The carriage of a field gantry hangs from a lift rod, and this piece is its roof. Datum: the rod's axis, x across, y to the rear, z up from the tops of two posts. The posts are 38 mm wide, centred at x ±133.5, and run from y -61 to 28. A metal block that is clamped on the 20 mm rod supports the roof; it is 40 mm wide and 30 mm high, stands on z 0 and runs from y -49 to 20. Its clamp screws go in from the rear. The roof carries the rest of the carriage, about 18 N, and holds it against a turning torque of 1.9 N m. A circuit board is screwed to its front and two cable clamps to its rear. One a year, outdoors in dry weather.

The loads are small, so this can be plain pine: 89 x 38 mm timber, sawn to 305 mm to cover both posts.

The metal block sits in a housing routed 30 mm deep from below. The timber rests on it through the 8 mm of wood that remains above, so the roof is held up by bearing, not by screws. The housing is 40.6 mm wide, which stops the carriage from turning on the block. It ends against a 12 mm front wall and is open to the rear, where a key must reach the clamp screws. A router leaves round inner corners; two 8 mm reliefs let the square block go home.

A 21 mm hole lets the rod through the roof. Two countersunk 4 mm screws go down into each post and carry what hangs below, and pilot holes in the front and rear faces take the board and cable clamps.

The part in CadQuery (millimetres):

```python
"""Top block. The origin is the centre of the timber, at x 0, y -16.5, z 19 from the brief's datum; the axes point the same way."""

import cadquery as cq

LEFT, RIGHT = SIDES = (-1, 1)
FRONT, REAR = ENDS = (-1, 1)
TIMBER, EASED = 38, 3
HALF = TIMBER / 2
ROD_D = 20
CARRIAGE_WIDTH, CARRIAGE_BACK = 305, 28
TOP_DEPTH = 89
POST_X, POST_Y = CARRIAGE_WIDTH / 2 - HALF, CARRIAGE_BACK - TOP_DEPTH / 2
SWING_Y = -33
PIVOT_BLOCK_SIZE = (40, 69, 30)
PIVOT_BLOCK_NOSE = 16
DRIVER_HOLES = (78, 56)
BOARD = 1.6
STANDOFF = 3
POCKET_PLAY = 0.3
HOUSING_RELIEF_D = 8
CLAMP_WALL = 1
CLAMP_SCREW_SIZE = (2.9, 19)
CLEARANCE = {2.2: 2.4, 2.9: 3.2, 3: 3.4, 4: 4.5, 4.2: 4.5, 5: 5.5, 6: 6.6, 8: 8.4, 10: 10.5}
PILOT = {2.2: 1.5, 2.9: 2, 3: 2, 4: 2.6, 4.2: 2.8, 5: 3.3}

ROOF_SCREW = [(side * POST_X, end * 30) for end in ENDS for side in SIDES]
UPPER_SCREWS = [(53 + side * DRIVER_HOLES[0] / 2, HALF - 4 - DRIVER_HOLES[1] / 2) for side in SIDES]
CLAMP_SCREWS = [(-105, 0), (105, 0)]


def pilot(x, z, end, d, length, start):
    """A pointed pilot hole into the front or rear face, for a screw whose head stands `start` off the face."""
    r, depth = PILOT[d] / 2, length - start + 1
    return (
        cq.Workplane("XY", origin=(x, end * TOP_DEPTH / 2, z))
        .polyline([(0, 0), (r, 0), (r, -end * depth), (0, -end * (depth + 0.6 * r))])
        .close()
        .revolve(360, (0, 0), (0, 1))
    )


def housing_corners():
    """Seen from above, the pivot block's housing from its mouth at the back round its two inner corners."""
    x, front = PIVOT_BLOCK_SIZE[0] / 2 + POCKET_PLAY, SWING_Y - PIVOT_BLOCK_NOSE - POST_Y
    return [(-x, TOP_DEPTH / 2), (-x, front), (x, front), (x, TOP_DEPTH / 2)]


# the timber lies on the pivot block in this housing
housing = (
    cq.Workplane("XY", origin=(0, 0, -HALF))
    .polyline(housing_corners())
    .close()
    .extrude(PIVOT_BLOCK_SIZE[2])
    .pushPoints(housing_corners()[1:3])
    .circle(HOUSING_RELIEF_D / 2)
    .extrude(PIVOT_BLOCK_SIZE[2])
)

part = (
    cq.Workplane("XY")
    .box(CARRIAGE_WIDTH, TOP_DEPTH, TIMBER)
    .edges("|X")
    .fillet(EASED)
    .cut(housing)
)

part = (
    part.copyWorkplane(cq.Workplane("XY", origin=(0, 0, HALF)))
    .pushPoints([(0, -POST_Y)])
    .cskHole(ROD_D + 1, ROD_D + 3, 90, depth=TIMBER - PIVOT_BLOCK_SIZE[2] + 1)
)
part = (
    part.copyWorkplane(cq.Workplane("XY", origin=(0, 0, HALF)))
    .pushPoints(ROOF_SCREW)
    .cskHole(CLEARANCE[4], 2 * 4, 90, depth=TIMBER + 1)
)

for x, z in UPPER_SCREWS:
    part = part.cut(pilot(x, z, FRONT, 2.9, 13, BOARD + STANDOFF))
for x, z in CLAMP_SCREWS:
    part = part.cut(pilot(x, z, REAR, *CLAMP_SCREW_SIZE, 2 * CLAMP_WALL))

result = part
```
